If an oven's normal exhaust blocks, a relief valve opens, and its gas must be led out of the rear of the cabinet.

Datum: the bottom of the valve's tube socket, which faces up. x right, y back, z up, in mm.
- The valve has a compression socket for half-inch tube, 18 deep.
- The outlet points straight back and ends at (86, 325, −227), through an 18.7 mm hole in a panel at y 295.
- A clamp for half-inch tube holds it at y 281.
- A trap with clamps and hoses lies below the valve; keep any falling run at least 70 behind the valve's axis.
- Flow: 100 L/min of nitrogen with solvent vapour, possibly hot. The valve opens at 35 mbar, and the oven's door lifts at 72.
- Fitted from the rear, before the panel, which then goes on over the outlet's end. Yearly need: 60.

One bent tube has no joint between valve and outlet that could leak inside the cabinet, and 304 stands hot gas and solvent. Socket and clamp set the outside at 12.7 mm; the wall is 1.2 mm.

The bore of 10.3 mm is enough. At 100 L/min the cold gas runs at 20 m/s and loses about 10 mbar over the 675 mm length. With the valve's 35, and a little for its own passage, that makes about 47 mbar, well below the 72 at which the door lifts. Hot gas loses more, so this is to be tested.

Three right-angle bends on one 32 mm radius make the shape. The tube rises 64 mm, which leaves 32 mm straight, 18 of it in the socket. It then crosses diagonally to 85 mm behind the valve, clear of the trap, falls 291 mm and runs out to the rear. One radius means one bending tool.

The model, in OpenSCAD:

```openscad
// Relief pipe, drawn in its place in the oven: the origin is on the floor, below the middle of the door's face.
// The brief's datum, the bottom of the valve's socket, lies at (269.19, 974.71, 953.17); the axes point the same way.

$fn = 96;

T = 1.52;
TUBE = 50.8;
TUBE_FLAT = 25.4;
DEPTH = 1270;
CASTOR_H = 79;
PAD_T = 12.7;
BASE_Z = CASTOR_H + PAD_T;
BASE_TOP = BASE_Z + TUBE;
FLOOR_Z = BASE_TOP + T;
DECK_Z = 690;
DECK_UNDER = DECK_Z - T - TUBE_FLAT;
TUBE_WALL = 1.2;
COIL_D = 12.7;
KF_Y = 905;
KF_GAP = 3.9;
VALVE_A = 65;
HOSE_L = 250;
TRAP_A = 75;
TRAP_TOP = 41;
RELIEF_OFFSET = 13;
PUMP_H = 380;
BUFFER_H = 15;
SLED_T = 6.35;
VACUUM_X = 260;
VACUUM_Z = FLOOR_Z + SLED_T + BUFFER_H + PUMP_H + HOSE_L + 2 * KF_GAP + VALVE_A;
TRAP_Y = KF_Y + KF_GAP + TRAP_A;
RELIEF_L = 62;
TUBE_SOCKET = 18;
DRAIN_BEND = 32;
RELIEF_Y = 1060;
SADDLE_X = 340;
SADDLE_WAY = 15;
SADDLE_H = 12;
PIPE_OUT = 30;
TRAP = [VACUUM_X, TRAP_Y, VACUUM_Z];
RELIEF_PORT = [RELIEF_OFFSET * cos(-45), RELIEF_OFFSET * sin(-45), TRAP_TOP];
RELIEF_END = [SADDLE_X + SADDLE_WAY, DEPTH + PIPE_OUT, DECK_UNDER + TUBE + SADDLE_H];
eps = 0.01;

function unit(v) = v / norm(v);

function relief_pipe_way() =
    let (start = TRAP + RELIEF_PORT + [0, 0, RELIEF_L - TUBE_SOCKET],
         end = RELIEF_END,
         top = start.z + 2 * DRAIN_BEND)
    [start,
     [start.x, start.y, top],
     [end.x, RELIEF_Y, top],
     [end.x, RELIEF_Y, end.z],
     end];

// A rod along square corners in space, longer by extra at both ends.
module rod(points, radius, diameter, extra = 0) {
    last = len(points) - 1;

    // straight legs, which reach into the bends by eps
    for (k = [0 : last - 1]) {
        way = points[k + 1] - points[k];
        dir = unit(way);
        from = k == 0 ? -extra : radius - eps;
        to = norm(way) + (k == last - 1 ? extra : eps - radius);
        translate(points[k] + dir * from)
            rotate([0, acos(dir.z), atan2(dir.y, dir.x)])
                cylinder(d = diameter, h = to - from);
    }

    // quarter bends
    for (k = [1 : last - 1]) {
        back = unit(points[k - 1] - points[k]);
        ahead = unit(points[k + 1] - points[k]);
        normal = cross(ahead, back);
        centre = points[k] + (back + ahead) * radius;
        multmatrix([
            [-ahead.x, -back.x, normal.x, centre.x],
            [-ahead.y, -back.y, normal.y, centre.y],
            [-ahead.z, -back.z, normal.z, centre.z],
            [0, 0, 0, 1]
        ])
            rotate_extrude(angle = 90)
                translate([radius, 0])
                    circle(d = diameter);
    }
}

// A tube along square corners in space.
module bent(points, radius, diameter, wall) {
    difference() {
        rod(points, radius, diameter);
        rod(points, radius, diameter - 2 * wall, eps);
    }
}

bent(relief_pipe_way(), DRAIN_BEND, COIL_D, TUBE_WALL);
```
